When a robot's base joint overruns, a tooth on the gear must strike a sliding stop. Design the piece that carries this tooth.

Datum: the gear's axis and the flat face of its steel outer ring, z upwards. The ring has a reamed 8 mm hole, 9.5 mm deep, at radius 64 and 0°. Two of its M5 cap screws, at radius 66 and ±15°, may be replaced by longer ones. The stop's own tooth has radial flanks 8° apart, lies between radii 58.2 and 70.5, and sweeps past from z = 11.7 upwards. The two must meet 172° either side of the middle of travel.

A disc of radius 56.5 turns inside the piece and a bore of radius 72 outside it, with a ceiling at z = 18.5. The blow is 12 kN along the circle, from either side, and rare. We build 400 robots a year.

Contact 172° from the middle leaves 2 × (180 − 172) = 16° for both teeth, so this one is also 8° wide, with radial flanks that meet the other face to face.

I mill the block from pre-hardened 42CrMo4 bar and zinc plate it. It is an arc 13 mm wide on radius 64, which clears the disc by 1 mm and the bore by 1.5 mm. The tooth rises from z = 10.5 to 17.5 and overlaps the other by 5.8 mm. The blow lands 4.1 mm above its root: 12,000 × 4.1 / (13 × 8.9² / 6) = about 285 MPa, well below yield. The roots have 1 mm radii.

A blind hole underneath, reamed 0.02 mm under 8 mm, grips a dowel that takes the blow in shear. The bolts only hold the block down, through 5.3 mm holes in ears 5 mm thick. Ear and bolt head reach z = 10, so the other tooth passes 1.7 mm above them.

The model, in build123d:

```python
"""J1 stop block. A hardened dowel in the gear's outer ring takes the blow, and two of the gear's bolts hold it down."""

import math
from dataclasses import dataclass
from build123d import *

SHOULDER_HEIGHT = 298
UPPER_ARM = 885
FOREARM = 675
WRIST_OFFSET = 150  # from J4 sideways to J6
TURN, LEAN, RISE = 20, 25, 23.5  # the base against the arm's plane; upper arm back from upright; forearm above level
SEAM = 1  # running gap between two links
J1_SEAM = 137
BASE = Rot(0, 0, TURN)
SHOULDER = Pos(0, 0, SHOULDER_HEIGHT)
ARM = SHOULDER * Rot(0, -90 - LEAN, 0)
ELBOW = Pos((ARM * Pos(UPPER_ARM, 0, 0)).position) * Rot(0, -RISE, 0)
WRIST = Pos((ELBOW * Pos(FOREARM, WRIST_OFFSET, 0)).position)
COLUMN_R = 85
PITCH = {3: 0.5, 4: 0.7, 5: 0.8, 6: 1, 8: 1.25, 10: 1.5, 12: 0.75, 16: 1.5}  # ISO 261; M12 and M16 are the fine threads of panel fittings
HEAD = {3: 5.5, 4: 7, 5: 8.5, 6: 10, 8: 13, 10: 16}  # ISO 4762
DOWEL_PRESS = 0.02


@dataclass(frozen=True)
class Family:
    """What the joints of one motor diameter share. A joint's z runs from the casting's mounting face towards its output."""
    name: str
    stator: tuple  # outside, bore, length of the end turns
    rotor_bore: float
    can: tuple  # motor housing: outside, pilot, circle of the rear screws
    bearing: tuple  # number, bore, outside, width
    shaft: tuple  # bore, driving diameter, across its flats, nose, circlip groove, circlip thickness
    seals: tuple  # outside of the shaft seal, of the nose seal, their width
    brake: tuple  # outside, screw circle
    code_rings: tuple  # outside of the rotor's ring, of the output's
    tube: tuple  # outside, bore
    tube_bearing: tuple  # number, bore, outside, width
    dowel: tuple  # diameter, length
    ledge: float  # of the casting that houses the joint
    web: float  # of the casting that it drives
    board: float

    track = property(lambda f: f.bearing[1] + 3)  # the shaft under its seal, and the shoulders on both sides of the front bearing


@dataclass(frozen=True)
class Stop:
    """The block on a gear's outer ring, whose tooth ends the joint's travel."""
    r: float
    width: float  # of the block, and of the sleeve on its tooth
    tooth: tuple  # across, along its way, height
    groove: tuple  # in the driven casting: circle, width
    dowel: tuple  # diameter, length


@dataclass(frozen=True)
class Gear:
    """A hollow silk-hat strain wave gear with its crossed roller bearing, to catalogue sizes. The cam's hub and flatted H6 bore, the two holding holes,
    the stop's dowel hole and the seal's lead-in are made to order; the cam is drawn round and the splines without teeth"""
    size: int
    family: Family
    d: float
    spline_d: float
    pitch_d: float
    widths: tuple  # flexspline's brim, bearing's outer ring, circular spline
    outer: tuple  # bolt circle, count, bolt length
    inner: tuple
    bolt: int
    seal: tuple  # of the seam, a thin lip seal made to order: outside, width
    hub: tuple  # output hub: outside, height, bolt circle, bolt, count, bolt length, spigot
    rim: float  # of the output flange, under its bolts
    guide: float = 0  # length of the spigot with its nose, which centres the driven link before dowel and seal meet
    stop: Stop = None
    panels: tuple = ()  # the torque sensor: circle of its spokes and shear panels, a spoke's thickness, the radius at its roots

    ring_top = property(lambda g: FLANGE + g.widths[0] + g.widths[1])
    spline_top = property(lambda g: g.ring_top + 1 + g.widths[2])
    face = property(lambda g: g.spline_top + g.hub[1])
    race_d = property(lambda g: g.spline_d + 2)
    flange_d = property(lambda g: g.spline_d + 3)
    stop_height = property(lambda g: STOP_EAR + g.bolt + 0.5)
    groove_depth = property(lambda g: g.stop.tooth[2] - 0.5)
    cam_seat = property(lambda g: g.ring_top - CAM_HUB)
    cam_top = property(lambda g: g.spline_top - 3)
    hold_seat = property(lambda g: g.ring_top if g.bolt == 3 else FLANGE + HOLD_SEAT)


LARGE = Family("Large", stator=(94, 58, 6), rotor_bore=40, can=(108, 116, 101), bearing=(6805, 25, 37, 7), shaft=(18, 24, 22.5, 22, 21, 1.2), seals=(35, 28, 4),
               brake=(83.5, 76), code_rings=(46, 28), tube=(17, 15), tube_bearing=(6703, 17, 23, 4), dowel=(5, 16), ledge=12, web=14, board=112)
SIZE_32 = Gear(32, LARGE, 142, 110, 81, (3.6, 23.4, 14), outer=(132, 12, 45), inner=(100, 16, 30), bolt=5, seal=(148, 5), hub=(68, 23, 54, 8, 8, 30, 36), rim=9,
               guide=9, stop=Stop(64, 13, tooth=(10, 14, 11), groove=(128, 14), dowel=(8, 14)), panels=(79, 3, 2.2))
FLANGE = 7
HOLD_SEAT = 20
CAM_HUB = 6
STOP_EAR, STOP_MARGIN, STOP_ROOT = 5, 0.25, 0.5  # the stop block under its two bolts; degrees that the groove runs past each limit; radius at a sleeved tooth's root
STRIKER_ANGLE, STRIKER_HEIGHT, STRIKER_ROOT = 8, 7, 1  # J1's bare tooth, and the like one on the dog that it strikes
INSULATOR = 5
INSULATED_WEB = 6
BASE_WEB, BASE_PAD = 16, 112  # the web under J1 bears the whole arm's tilt, and is faced flat past the sensor lead's hole and the earth screws


def polar(d, angles):
    return [(d / 2 * math.cos(math.radians(a)), d / 2 * math.sin(math.radians(a))) for a in angles]


def circle_of(d, count, start=0.5):
    """Evenly spaced points, the first so many pitches from X."""
    return polar(d, [360 * (k + start) / count for k in range(count)])


def mirrored(*points):
    return [(x, side * y) for x, y in points for side in ((1, -1) if y else (1,))]


def facing(origin, z_dir, x_dir=(1, 0, 0)):
    return Location(Plane(origin, x_dir=x_dir, z_dir=z_dir))


LINKS = {"base": BASE, "shoulder": SHOULDER, "upper arm": ARM, "elbow": ELBOW, "forearm": ELBOW, "wrist": WRIST, "nose": WRIST}


@dataclass(frozen=True, eq=False)
class Joint:
    name: str
    gear: Gear
    housing: str  # the link that holds the motor
    output: str
    seam: Location  # the housing's end face, z towards the output
    sink: float  # of the mounting face below it
    way: int  # 1 if a positive move turns the output about +z
    limits: tuple  # degrees from the pose as drawn
    ratio: int
    rating: tuple  # rated and peak N m, degrees a second
    belted: bool = False
    insulated: bool = False
    dogged: bool = False  # its stop strikes a sliding dog, and not the ends of a groove

    stopped = property(lambda j: bool(j.gear.stop))
    grooved = property(lambda j: j.stopped and not j.dogged)
    hub_seat = property(lambda j: j.gear.face + INSULATOR * j.insulated)
    web = property(lambda j: INSULATED_WEB if j.insulated else BASE_WEB if j.output == "base" else j.gear.family.web)
    pad = property(lambda j: BASE_PAD if j.output == "base" else j.gear.hub[0] + 1)
    at = property(lambda j: j.seam * Pos(0, 0, -j.sink))
    step = property(lambda j: j.gear.ring_top + j.gear.bolt + 1.5 + STOP_EAR * j.stopped + STRIKER_HEIGHT * j.dogged)  # the driven casting clears the bolt heads up to here
    seal_top = property(lambda j: max(j.sink + SEAM + 1 + j.gear.seal[1], j.gear.ring_top - 1))
    seal_mouth = property(lambda j: j.seal_top - j.gear.seal[1] - 1)

    def within(self, link):
        return LINKS[link].inverse() * self.at

    @property
    def stop_track(self):
        """The middle of the groove in the driven casting; the stop's tooth stands on +x as drawn."""
        low, high = sorted(-self.way * limit for limit in self.limits)
        stop = self.gear.stop
        past = STOP_MARGIN + math.degrees((stop.tooth[1] - stop.tooth[0]) / 2 / stop.r)
        return Edge.make_three_point_arc(*polar(stop.groove[0], (low - past, (low + high) / 2, high + past)))


J1 = Joint("J1", SIZE_32, "shoulder", "base", facing((0, 0, J1_SEAM), (0, 0, -1)), 3, 1, (-170 - 90 + TURN, 170 - 90 + TURN), 120, (170, 300, 120), dogged=True)


@dataclass
class Holes:
    """Like holes that go down from the XY plane of `at`; kind is drill, tap, ream or flat."""
    at: Location
    points: list
    kind: str
    d: float
    depth: float
    blind: bool = False

    def cutters(self):
        steps = [(self.d, self.depth)]
        if self.blind:
            steps.append((self.d - PITCH[self.d], self.depth + 3 * PITCH[self.d]) if self.kind == "tap" else (round(self.d - 0.2, 1), self.depth + 1))
        return [self.at * Pos(x, y, -depth) * Solid.make_cylinder(d / 2, depth) for x, y in self.points for d, depth in steps]


def drill(patterns):
    add([cutter for holes in patterns for cutter in holes.cutters()], mode=Mode.SUBTRACT)


def stop_bolts(gear):
    bolts = circle_of(*gear.outer[:2])
    return [bolts[0], bolts[-1]]


def stop_shoulder(gear):
    """From the stop block's middle to where an ear begins."""
    return stop_bolts(gear)[0][1] - HEAD[gear.bolt] / 2 - 0.5


def stop_block_holes(gear):
    return [Holes(Pos(0, 0, STOP_EAR), stop_bolts(gear), "drill", gear.bolt + 0.3, STOP_EAR), Holes(Rot(180, 0, 0), [(gear.stop.r, 0)], "ream", gear.stop.dowel[0] - DOWEL_PRESS, STOP_EAR, blind=True)]


def stop_tooth(gear, grow=0):
    across, along, _ = gear.stop.tooth
    with BuildSketch() as tooth:
        SlotOverall(along + grow, across + grow, rotation=90)
    return tooth.sketch


def cut_striker(root):
    """Leaves, above that height, a tooth about +X with radial flanks and round roots."""
    for side in (1, -1):
        with BuildSketch(Plane.YZ.rotated((0, 0, side * STRIKER_ANGLE / 2))) as flank, Locations((side * 20, root + STRIKER_HEIGHT)):
            RectangleRounded(40, 2 * STRIKER_HEIGHT, STRIKER_ROOT)
        extrude(flank.sketch, amount=COLUMN_R, mode=Mode.SUBTRACT)


joint = J1

gear, stop = joint.gear, joint.gear.stop
with BuildPart() as block:
    with BuildSketch():
        SlotArc(Edge.make_three_point_arc(*polar(2 * stop.r, (-180 / gear.outer[1], 0, 180 / gear.outer[1]))), stop.width)
    extrude(amount=gear.stop_height + STRIKER_HEIGHT * joint.dogged)
    with BuildSketch(Plane.XY.offset(STOP_EAR)), Locations(mirrored((stop.r, stop_shoulder(gear) + stop.width))):
        Rectangle(2 * stop.width, 2 * stop.width)
    extrude(amount=2 * gear.stop_height, mode=Mode.SUBTRACT)
    if joint.dogged:
        cut_striker(gear.stop_height)
    else:
        extrude(Pos(stop.r, 0, gear.stop_height) * stop_tooth(gear), amount=stop.tooth[2])
        fillet(block.faces().filter_by(Plane.XY).sort_by(Axis.Z)[-2].inner_wires()[0].edges(), STOP_ROOT)
    drill(stop_block_holes(gear))

result = block.part
```
